- Job: closes the service opening in the deck of an outdoor delivery robot. Electronics lie below it.
- Datum: centre of the opening, on the deck's top face; x along the robot, z up.
- Opening: 316 x 256 mm, corner radius 8.
- Threads in the deck: twelve M4, at (±169, ±139), (±56, ±139) and (±169, ±46).
- Seal: a foam frame on the deck, 22 mm wide and 2.5 mm thick, with hard stops at the threads that hold it at 1.6 mm.
- Above: the load box, its underside at z = 20. It never rests on the cover, but on two rails across the deck, whose near sides are at x = ±185.
- Load: the foam's push and a hand leaning on it.
- Rain and spray. It is opened with hand tools.
- Five a year.

The cover has to press a foam frame evenly and stay under the box. A flat plate does both, so I laser-cut it from 1.5 mm 5052 and powder coat it. There is nothing to fold and no tool to pay for.

It measures 360 x 300 mm, which covers the full 22 mm of foam all round. The twelve 4.5 mm holes lie 11 mm in from the edge, over the hard stops, so tightening a screw cannot crush the foam. Neighbouring screws are at most 113 mm apart. I rely on that instead of folded edges, and the first unit's spray test must confirm it.

On its stops the plate's top is at z = 3.1. Button heads add 2.2 mm, which leaves 14.7 mm under the box. Corners have an 8 mm radius, and the outer edges are broken by 0.3 mm because hands lift the cover there.

The part in build123d (millimetres):

```python
"""Hatch. The brief's datum, on the deck's top face, lies at z = 340 here."""

from build123d import *

DECK_Z = 340
SKIN = 1.5
LIMITER_T = 1.6
HATCH, HATCH_PITCH = (360, 300), (112, 92)  # service hatch under the box, and its middle screws
LEDGE = 22
BRUSHED = 0.3  # the plate is too long to tumble, so its outer edges are broken by brushing; the screw holes stay sharp
HATCH_Z = DECK_Z + LIMITER_T
CLEAR = {3: 3.4, 4: 4.5, 5: 5.5, 6: 6.6, 8: 9}  # ISO 273
SIDES = (-1, 1)


def grid(length, width):
    return [(i * length / 2, j * width / 2) for i in SIDES for j in SIDES]


def drill(d, depth, places):
    with Locations(*places):
        Hole(d / 2, depth)


HATCH_RING = (HATCH[0] - LEDGE, HATCH[1] - LEDGE)
HATCH_SEATS = [Pos(x, y, HATCH_Z + SKIN) for x, y in grid(*HATCH_RING) + grid(HATCH_PITCH[0], HATCH_RING[1]) + grid(HATCH_RING[0], HATCH_PITCH[1])]


def hatch_outline(z, inset=0):
    with BuildSketch(Plane.XY.offset(z)) as outline:
        RectangleRounded(HATCH[0] - 2 * inset, HATCH[1] - 2 * inset, 8)
    return outline.sketch


brushed = True

with BuildPart() as hatch:
    extrude(hatch_outline(HATCH_Z), SKIN)
    if brushed:
        chamfer(hatch.edges().filter_by(Plane.XY), BRUSHED)
    drill(CLEAR[4], 3, HATCH_SEATS)

result = hatch.part
```
